- Plain bearing for a swinging brush arm on an underwater cleaner.
- It runs on a fixed aluminium nose, 44 mm in diameter, that stands 11 mm out from the frame plate's face (the datum).
- It sits in a 50 mm hole in the arm, a 6 mm plate whose inner face must stand 5 mm from the datum.
- Four screw heads on the frame, 9.5 mm across and 2.8 mm high, lie on a 32 mm radius round the nose. Neither arm nor bearing may touch them.
- Motion: slow swings over 20°, many times an hour.
- Load: 120 N on the bearing, across or along the nose; a cross bar to the opposite arm takes the tilting.
- No lubrication; chlorinated water with fine grit.
- 600 a year are needed.

Slow swinging without grease in water calls for a polymer that hardly swells. Acetal does, and it turns cleanly.

The bush has a body and a flange. The body is 50.08 mm across, so it presses into the arm's 50 mm hole with 0.08 mm of interference. The bore is 44.2 mm. Even if the press fit closes it by that full 0.08 mm, 0.12 mm of play remains on the nose.

The flange sets the arm's distance. It starts 0.3 mm from the frame plate and ends at 5 mm, which holds the arm 2.2 mm clear of the screw heads, and still 1.9 mm when a push along the nose closes the 0.3 mm gap. Its 54 mm diameter is as large as the heads allow: their inner edges lie at a radius of 27.25 mm, and the flange ends at 27.

The bearing is 10.7 mm long, so 120 N across the nose makes only 120 / (44 × 10.7) = 0.25 MPa. Along the nose, the flange's ring takes it with about 0.2 MPa.

Small chamfers at the ends lead it on to the nose and into the arm. It is turned off the bar and faced to length.

The model, in FreeCAD:

```python
"""Arm bush. Its axis is z; the frame plate's face, the datum, lies at z = FRAME_OUT (186 mm), and the nose points to +z."""

import FreeCAD as App
import Part
from FreeCAD import Vector

FRAME_X = 180
FRAME_T = 6
FRAME_OUT = FRAME_X + FRAME_T
NOSE_D = 44
ARM_X = 191
ARM_T = 6
ARM_SEATS = (50, 22)
ARM_BUSH = [(NOSE_D / 2 + 0.1, FRAME_OUT + 0.3, 0.4), (27, FRAME_OUT + 0.3), (27, ARM_X), (ARM_SEATS[0] / 2 + 0.04, ARM_X), (ARM_SEATS[0] / 2 + 0.04, ARM_X + ARM_T, 0.5), (NOSE_D / 2 + 0.1, ARM_X + ARM_T, 0.4)]


def section(points):
    """The half section of a round piece, from (radius, z) points; a third number chamfers that corner."""
    corners, eased = [Vector(p[0], 0, p[1]) for p in points], []
    for k, (p, corner) in enumerate(zip(points, corners)):
        if len(p) == 3:
            back, on = ((corners[(k + step) % len(corners)] - corner).normalize() for step in (-1, 1))
            eased += [corner + back * p[2], corner + on * p[2]]
        else:
            eased.append(corner)
    return Part.Face(Part.makePolygon(eased + [eased[0]]))


def turned(points):
    return section(points).revolve(Vector(0, 0, 0), Vector(0, 0, 1), 360)


def make_arm_bush():
    return turned(ARM_BUSH)


result = make_arm_bush()
Part.show(result)
```
